A miller sets the stones with an M24 x 3 screw and needs to lock it by hand, without tools, while the mill runs.

- The screw leaves its housing through a flat face 44 mm across. The locking part works on the thread outside that face.
- The hub of the screw's handwheel comes as near as 49 mm to the face when the stones are worn.
- The handwheel is 106 mm across and its rim starts 27 mm beyond the hub's end. The hand must find the lock without reaching behind the wheel.
- When locked, the part is pressed down on the right-hand side.
- Hand force up to 150 N.
- Vibration, dust.
- Yearly need: 150.

A nut with a handle does this with one piece: run home, it jams on the housing's face and takes up the play in the thread.

The hub is 41 mm across and 24 mm thick, one thread diameter, which gives eight turns of M24. It leaves 25 mm free in the tightest case. The handle ends in a 12 mm ball, 88 mm from the axis, so it stands 35 mm out past the wheel's rim.

It is sand cast in grey iron, parted through the middle of the handle, with draft on the hub both ways. The handle tapers toward the ball. Where it leaves the hub it is 16 mm thick, and 150 N on a 61 mm arm gives 23 MPa.

One face has 2 mm of stock and is machined square to the thread. Skimming it at assembly brings the handle to the right when it jams. Each millimetre turns the handle on by 120°, so this may take up to 3 mm off the 24 mm hub and leave 21 mm, or seven turns.

CAD program (FreeCAD, mm):

```python
"""Lock lever, finished.

Z = 0 is the middle of the hub. The face at Z = 12 is the machined one, which
jams on the housing. With Y up, the miller sees the handle (-X) on the left.
"""

from math import radians, tan

import FreeCAD as App
import Part
from FreeCAD import Vector

DRAFT = 1.5
THREAD_D = 24
LEVER_D = 40
LEVER_T = 24
LEVER_L = 82
LEFT = Vector(-1, 0, 0)


def boss(d, height):
    return Part.makeCone(d / 2, d / 2 - height * tan(radians(DRAFT)), height)


def lever_casting():
    upper = boss(LEVER_D + 1, LEVER_T / 2)
    lower = boss(LEVER_D + 1, LEVER_T / 2)
    rim = [e for e in lower.Edges if e.BoundBox.ZMin > LEVER_T / 4]
    lower = lower.makeFillet(3, rim).rotated(Vector(0, 0, 0), Vector(1, 0, 0), 180)
    arm = Part.makeCone(9, 5, LEVER_L, Vector(0, 0, 0), LEFT)
    knob = Part.makeSphere(6, Vector(-LEVER_L, 0, 0))

    # The arm's root, where it meets the drafted bosses
    root = App.BoundBox(-22, -11, -11, -15, 11, 11)
    casting = upper.fuse(lower).fuse(arm)
    edges = [e for e in casting.Edges if root.isInside(e.BoundBox)]
    return casting.makeFillet(3, edges).fuse(knob)


# The thread runs right through, so the hole is at its full diameter
result = lever_casting().cut(
    Part.makeCylinder(THREAD_D / 2, 2 * LEVER_T, Vector(0, 0, -LEVER_T))
)
Part.show(result)
```
